Job: meter the gas of an infrared burner and shoot it down the middle of a mixing tube, so that the jet draws in air.

- Flow: 0.45 kg/h of LPG at 2.8 kPa.
- Seat: the flat end of a steel nose, 16 mm across, with an M8 x 1 thread 12 mm deep. The joint must be gas-tight there.
- Target: a 28 mm throat on the same axis, beginning 44 mm beyond the seat. Air streams past toward it and should be disturbed little.
- Fitting: the nose is pushed through a 16 mm bore with this part already on it.
- Service: fitters change it with an ordinary spanner when the oven goes over to another gas.
- Volume: 5,000 a year.

The bore comes from the flow. At 2.8 kPa LPG leaves at about 54 m/s; 1.35 mm gives 1.43 x 10⁻⁶ m² x 54 x 1.9 kg/m³ x 0.85 x 3,600 = 0.45 kg/h. The discharge factor of 0.85 has to be confirmed by test.

Brass C360 drills cleanly at this size and does not rust. The part is turned from 12 mm hexagon bar. Its corners measure 13.9 mm, so it passes the 16 mm bore and still takes a common spanner.

A 4 mm feed hole is drilled from the back and leaves a metering bore only about 2.5 mm long, which a small drill can keep straight. The front tapers to 6 mm, so air closes smoothly round the jet. The thread is M8 x 1, with a relief under the hexagon so that the flat shoulder seats fully on the nose and seals.

The part in build123d (millimetres):

```python
"""Nozzle. z = 0 is the shoulder that seals on the holder."""

from math import radians, tan
from build123d import *

JET_D = 8
JET_L = 10
JET_RELIEF_D = 6.6
JET_RELIEF_L = 1.5
JET_AF, JET_HEX, JET_TIP, JET_TIP_D, JET_CONE_D = 12, 5, 2, 6, 15
JET_FEED, JET_FEED_L, ORIFICE = 4, 14, 1.35  # 0.45 kg/h of LPG at 2.8 kPa


def turned(*outline):
    """A solid of revolution about Z, from its half section in (radius, z)."""
    return Solid.revolve(Face(Wire.make_polygon([(r, 0, z) for r, z in outline])), 360, Axis.Z)


def drilled(d, deep):
    """A blind hole from z = 0 down, with the point of a 140 degree drill."""
    return turned((0, 0), (d / 2, 0), (d / 2, -deep), (0, -deep - d / 2 * tan(radians(20))))


with BuildPart() as nozzle:
    add(turned((0, -JET_L), (JET_D / 2 - 0.7, -JET_L), (JET_D / 2, 0.7 - JET_L), (JET_D / 2, -JET_RELIEF_L), (JET_RELIEF_D / 2, -JET_RELIEF_L), (JET_RELIEF_D / 2, 0),
               (JET_CONE_D / 2, 0), (JET_CONE_D / 2, JET_HEX - 0.5), (JET_TIP_D / 2, JET_HEX + JET_TIP), (0, JET_HEX + JET_TIP)))
    with BuildSketch():
        RegularPolygon(JET_AF / 2, 6, major_radius=False)
    extrude(amount=2 * JET_L, both=True, mode=Mode.INTERSECT)
    with Locations(Pos(Z=-JET_L) * Rot(X=180)):
        add(drilled(JET_FEED, JET_FEED_L), mode=Mode.SUBTRACT)
    Hole(ORIFICE / 2)

result = nozzle.part
```
